Each end of a light tower's sheet cover needs a frame that holds the cover's shape and carries a removable flat hatch. Heights are from the ground, widths from the centreline. The cover, 1.52 mm thick, is 290 mm to each side up to 108 mm high, then leans in to 167.5 mm at 545 mm. Its 7.5 mm holes for M6 screws lie 14 mm from its end, at heights of 157 and 452 mm on each slope and at 48 mm to each side on top. The deck's upright rim stands 1.52 mm in from the cover's end, ends at 104 mm and has M6 threads at ±146 mm, 89 mm high. The hatch reaches from 115 to 514 mm, 35 mm inside the cover's outline. Seven M6 screws hold it: at (0, 502), (±138, 127), (±219, 193) and (±150, 440). It stands in rain; 1,200 are made a year.

Screws arrive from three directions, so the frame is one sheet with flanges: DC01 steel, 1.52 mm, laser cut, folded and powder coated. Flanges 28 mm wide run under both slopes and the top, which puts the cover's screws on their middle line. They begin above 107 mm, clear of the deck's rim. Below that the face runs down flat to 80 mm, over the rim, with two 7.5 mm clearance holes.

The opening is 28 mm smaller than the hatch all round. The hatch screws then lie 16 mm from its edge, enough for an 11 mm nut body. Its corners have 10 mm radii.

Sheet this thin holds no useful thread, so 13 M6 clinch nuts are pressed into 8.7 mm holes that are masked during coating.

CAD program (FreeCAD, mm):

```python
"""End frame, lying on its outer face: x is the width from the centreline, y the height from the ground, and z runs into the cover."""

import FreeCAD as App
import Part
from FreeCAD import Vector
from math import atan2, cos, sin, sqrt, tan

THIN = 1.52
THIN_R = 1.6
CLINCH = {5: (6.4, 8.7, 2), 6: (8.7, 11, 4), 8: (10.5, 12.7, 5.5)}  # hole, body, height
SIDES = (-1, 1)
BASE_W, BASE_H, TOP_W = 580, 545, 335
SKIRT_Z = 80
KNEE_Z = 108
COVER_HOLE = 7.5
LEAN = atan2((BASE_W - TOP_W) / 2, BASE_H - KNEE_Z)
LOW_Z = 89
LOW_END_Y = 146
END_FLANGE, END_SCREW_Z, END_TOP_Y = 28, (157, 452), 48
HATCH_Z, HATCH_IN, HATCH_LAP, HATCH_EDGE = (115, 514), 35, 28, 12


def half_width(z):
    """Half the cover's width at a height."""
    return BASE_W / 2 - (z - KNEE_Z) * tan(LEAN)


def trapezoid(low, high, inset):
    return [(s * (half_width(z) - inset), z) for s, z in ((-1, low), (1, low), (1, high), (-1, high))]


HATCH_SCREWS = [(0, HATCH_Z[1] - HATCH_EDGE)] + [(s * 138, HATCH_Z[0] + HATCH_EDGE) for s in SIDES] + [
    (s * (half_width(z) - HATCH_IN - HATCH_EDGE), z) for z in (193, 440) for s in SIDES]


def sheet(points):
    """A flat sheet with the given outline."""
    corners = [Vector(x, y, 0) for x, y in points]
    return Part.Face(Part.makePolygon(corners + corners[:1])).extrude(Vector(0, 0, THIN))


def flange(start, end, t, r, height):
    """A flange folded up from the edge of a sheet that lies left of the way from start to end."""
    origin = Vector(start[0], start[1], 0)
    way = Vector(end[0], end[1], 0) - origin
    outward = Vector(way.y, -way.x, 0).normalize()
    k = sqrt(0.5)

    def at(x, z):
        return origin + outward * x + Vector(0, 0, z)

    profile = Part.Wire([
        Part.Arc(at(0, 0), at((r + t) * k, (r + t) * (1 - k)), at(r + t, r + t)).toShape(),
        Part.LineSegment(at(r + t, r + t), at(r + t, height)).toShape(),
        Part.LineSegment(at(r + t, height), at(r, height)).toShape(),
        Part.LineSegment(at(r, height), at(r, r + t)).toShape(),
        Part.Arc(at(r, r + t), at(r * k, r + t - r * k), at(0, t)).toShape(),
        Part.LineSegment(at(0, t), at(0, 0)).toShape(),
    ])
    return Part.Face(profile).extrude(way)


def flange_nuts():
    """The clinch nuts in the flanges: places on the inner faces, and the ways outward."""
    depth = 2 * THIN
    return [
        ((s * (half_width(z) - depth * cos(LEAN)), z - depth * sin(LEAN), END_FLANGE / 2),
         (s * cos(LEAN), sin(LEAN), 0)) for s in SIDES for z in END_SCREW_Z] + [
        ((s * END_TOP_Y, BASE_H - depth, END_FLANGE / 2), (0, 1, 0)) for s in SIDES]


back = 2 * THIN + THIN_R
knee = KNEE_Z - back * tan(LEAN / 2)
a, b, c, d = trapezoid(knee, BASE_H - back, back / cos(LEAN))

opening = sheet(trapezoid(HATCH_Z[0] + HATCH_LAP, HATCH_Z[1] - HATCH_LAP, HATCH_IN + HATCH_LAP))
opening = opening.makeFillet(10, [e for e in opening.Edges if e.BoundBox.ZLength > THIN / 2])

holes = [Part.makeCylinder(COVER_HOLE / 2, THIN, Vector(s * LOW_END_Y, LOW_Z, 0)) for s in SIDES]
holes += [Part.makeCylinder(CLINCH[6][0] / 2, THIN, Vector(x, y, 0)) for x, y in HATCH_SCREWS]

result = sheet([(a[0], SKIRT_Z), (b[0], SKIRT_Z), b, c, d, a]).cut([opening] + holes)

flanges = [flange(start, end, THIN, THIN_R, END_FLANGE) for start, end in ((b, c), (c, d), (d, a))]
result = result.multiFuse(flanges).removeSplitter()

for point, way in flange_nuts():
    result = result.cut(Part.makeCylinder(CLINCH[6][0] / 2, 2 * THIN, Vector(*point), Vector(*way)))

Part.show(result)
```
